Please design the panel that fills the sunken vent on the right of the toy robot's belly. It's there for looks: it should suggest pipework running down into the body.

Coordinates are from the robot's middle plane (x, the right side negative), the floor (y up) and forward (z). The pocket has a flat floor at z 36 with corners at (-22.1, 154.5), (-35.9, 156.7), (-37.9, 176), (-36.9, 190.4) and (-25.6, 190.4), all well rounded, and walls that flare by 5°. Round holes through the floor at (-30, 171) and (-31, 179), which run on through open tubes behind it, are 3.1 mm at the mouth, 3.0 mm at the far end and 4.5 mm long. Keep within 6 mm of the floor, so that nothing stands out of the chest. Fingers will pick at it, so allow a 40 N pull. Indoor use, 50,000 a year.

The pipework is moulded in one piece with its panel, in ABS. Separate tubes would only add parts for fingers to pull off.

The panel is 1.3 mm thick and stays 0.7 mm inside the pocket's edge. Four curved pipes run from the upper outer side down and inward: two of 2.6 mm radius, one of 1.6 and one of 1.4. Each starts in a ball 0.6 mm larger in radius. The pipes' centres lie 0.3 mm below the panel's face, so slightly less than half of each shows and the mould releases them without a slide. The largest ball ends 4.2 mm above the pocket's floor, inside the 6 mm allowed.

Two pegs of crossed ribs press into the holes, with 0.1 mm crushed at each rib's end. By estimate they hold 100 N together, against the 40 N pull.

CAD program (build123d, mm):

```python
"""Vent right."""

import math
from functools import cache
from statistics import fmean
from build123d import *

FLOW = math.inf  # a rounding that takes all of both its edges
TRIM = 1.3
DRAFT = 0.8
SLIGHT = 0.6
PEG_D = 3
PEG_LENGTH = 4.5
PEG_RIB = 1
CRUSH = 0.1
VENT = [(22.5, 155, 6), (35.5, 157, FLOW), (37.5, 176, FLOW), (36.5, 190, FLOW), (26, 190, 7)]
VENT_FLOOR = 36
VENT_PEGS = [(30, 171), (31, 179)]
PIPES = [((33.5, 184.5), (27.5, 177), (23.5, 165), 2.6), ((34.5, 175), (29, 168), (24.5, 157), 2.6), ((34, 167.5), (30.5, 162.5), (27, 155), 1.6), ((33.8, 162.5), (32, 159.5), (30, 155), 1.4)]


def inward(outline):
    """The inward normals of the edges before and after each corner."""
    normals = [Vector(a[1] - b[1], b[0] - a[0]).normalized() for a, b in zip(outline, outline[1:] + outline[:1])]
    return list(zip(normals[-1:] + normals[:-1], normals))


def inset(outline, by):
    """The outline drawn in by one distance, or by a pair of them at each corner."""
    out = []
    for k, ((x, y, r), (m, n)) in enumerate(zip(outline, inward(outline))):
        a, b = by[k] if isinstance(by, list) else (by, by)
        sine, cosine = m.cross(n).Z, m.dot(n)
        move = (m + n) * ((a + b) / 2 / (1 + cosine)) + (m - n) * ((a - b) / 2 / max(1 - cosine, 0.4))
        out.append((x + move.X, y + move.Y, r and max(r - min(a, b) * sine / (1 + cosine), min(r, 0.3))))
    return out


def spans(points, radii, lengths):
    """Straights (two points) and curves (three) along a polygon; it is closed if it has as many lengths as points. The last rounding may run into a point of radius None."""
    count, cuts, out = len(points), [], []
    for k, length in enumerate(lengths):
        p, q, r, s = points[k], points[(k + 1) % count], radii[k], radii[(k + 1) % count]
        r, s = (FLOW, 0) if s is None else (r, s)
        a, b = min(r / length, 0.45), min(s / length, 0.45)
        a, b = (0.5, 0.5) if r == s == FLOW else (1 - b, b) if r == FLOW else (a, 1 - a) if s == FLOW else (a, b)
        cuts.append((p + (q - p) * a, q + (p - q) * b, FLOW not in (r, s)))
    for k, (start, end, straight) in enumerate(cuts):
        out += [[cuts[k - 1][1], points[k], start]] * bool(radii[k]) + [[start, end]] * straight
    return out


def ring(z, outline):
    points = [Vector(x, y, z) for x, y, _ in outline]
    return spans(points, [r for *_, r in outline], [(q - p).length for p, q in zip(points, points[1:] + points[:1])])


def rim(curves):
    return Wire([Edge.make_bezier(*c) if len(c) > 2 else Edge.make_line(*c) for c in curves])


def slopes(a, b):
    """How far each edge leans in from station a to station b, at each corner, in radians."""
    return [[math.atan2(n.dot(Vector(q[0] - p[0], q[1] - p[1])), abs(b[0] - a[0])) for n in pair] for p, q, pair in zip(a[1], b[1], inward(a[1]))]


def hollowed(stations, wall):
    """The stations of the surface that lies one wall inside. It runs past the first station, which is the open side."""
    way, out = math.copysign(1, stations[-1][0] - stations[0][0]), []
    leans = [slopes(a, b) for a, b in zip(stations, stations[1:])]
    for k, (z, outline, r) in enumerate(stations):
        before, after = leans[max(k - 1, 0)], leans[min(k, len(leans) - 1)]
        mean = [[((a + b) / 2, (b - a) / 2) for a, b in zip(p, q)] for p, q in zip(before, after)]
        rise = -abs(wall) / 2 if k == 0 else -wall if k == len(leans) else -wall * fmean(math.sin(a) / math.cos(d) for p in mean for a, d in p)
        full = (0.6 if r == FLOW else 1)
        by = [tuple((wall / math.cos(d * full) + rise * math.sin(a)) / math.cos(a) for a, d in p) for p in mean]
        out.append((z + way * rise, inset(outline, by), r and max(r - wall * 0.6, min(r, 0.4))))
    return out


def patch(net):
    if len(net) == len(net[0]) == 2:
        (a, b), (d, c) = net
        if abs((b - a).cross(d - a).normalized().dot(c - a)) < 1e-8:
            return Face(Wire.make_polygon([a, b, c, d]))
    return Face.make_bezier_surface([list(row) for row in net])


def body(stations, wall=0, lean=0, about=0):
    """A solid lofted through stations, from its parting outward; with wall, the room inside. lean tilts its far face about y = about."""
    z0, z1 = stations[0][0], stations[-1][0]
    stations = hollowed(stations, wall) if wall else stations
    z, outline, edge = stations[-1]
    levels = [(z, outline) for z, outline, _ in stations] + [(z, inset(outline, edge))] * bool(edge)
    rings = [[[p + Vector(0, 0, lean * (p.Y - about) * (p.Z - z0) / (z1 - z0)) for p in curve] for curve in ring(*level)] for level in levels]
    steps = [fmean((q[0] - p[0]).length for p, q in zip(a, b)) for a, b in zip(rings, rings[1:])]
    radii = [0, *(r for *_, r in stations[1:])] + [None] * bool(edge)
    faces = [Face(rim(rings[0])), Face(rim(rings[-1]))]
    for curves in zip(*rings):
        faces += [patch(net) for net in zip(*(spans(column, radii, steps) for column in zip(*curves)))]
    return Solid(Shell(faces))


def slab(outline, tip, root, draft=DRAFT):
    """A drafted prism: the outline at z = tip, wider toward z = root."""
    return body([(root, inset(outline, -abs(root - tip) * math.tan(math.radians(draft))), 0), (tip, outline, 0)])


def post(at, d, tip, root, draft=DRAFT):
    """A round boss or hole at (x, y): d across at z = tip, wider toward z = root."""
    base, height = Plane((*at, tip), z_dir=(0, 0, root - tip)), abs(root - tip)
    return Solid.make_cone(d / 2, d / 2 + height * math.tan(math.radians(draft)), height, base) if draft else Solid.make_cylinder(d / 2, height, base)


@cache
def peg(height):
    """Two crossed ribs with a lead-in of 25 degrees. They rise by height above the seat, to the inside of a hollow cap."""
    with BuildPart() as part:
        for turn in (0, 90):
            with BuildSketch(Plane.XY.offset(-PEG_LENGTH)):
                SlotOverall(PEG_D + 2 * CRUSH, PEG_RIB, rotation=turn)
            extrude(amount=PEG_LENGTH + height, taper=-SLIGHT)
        add(post((0, 0), PEG_D - 0.8, -PEG_LENGTH, height + 0.1, 25), mode=Mode.INTERSECT)
    return part.part.solid()


def pegs(spots, seat, height=0):
    return [Pos(*at, seat) * peg(height) for at in spots]


@cache
def make_vent_left():
    """A panel with four half-round pipes, each with a ball at its upper end."""
    face = VENT_FLOOR + TRIM
    with BuildPart() as part:
        for start, middle, end, r in PIPES:
            path = Edge.make_three_point_arc(*((x, y, face - 0.3) for x, y in (start, middle, end)))
            add(Solid.sweep(Face(Wire.make_circle(r, Plane(path @ 0, z_dir=path % 0))), Wire([path])))
            with Locations(path @ 0):
                Sphere(r + 0.6, rotation=(0, 90, 0))
        add(slab(inset(VENT, 0.6), face + 5, face - 0.2, 2), mode=Mode.INTERSECT)
        add(slab(inset(VENT, 0.3), face, VENT_FLOOR))
        add(pegs(VENT_PEGS, VENT_FLOOR))
    return part.part


part = make_vent_left()
about = Plane.YZ

with BuildPart() as other:
    add(mirror(part, about, mode=Mode.PRIVATE))

result = other.part
```
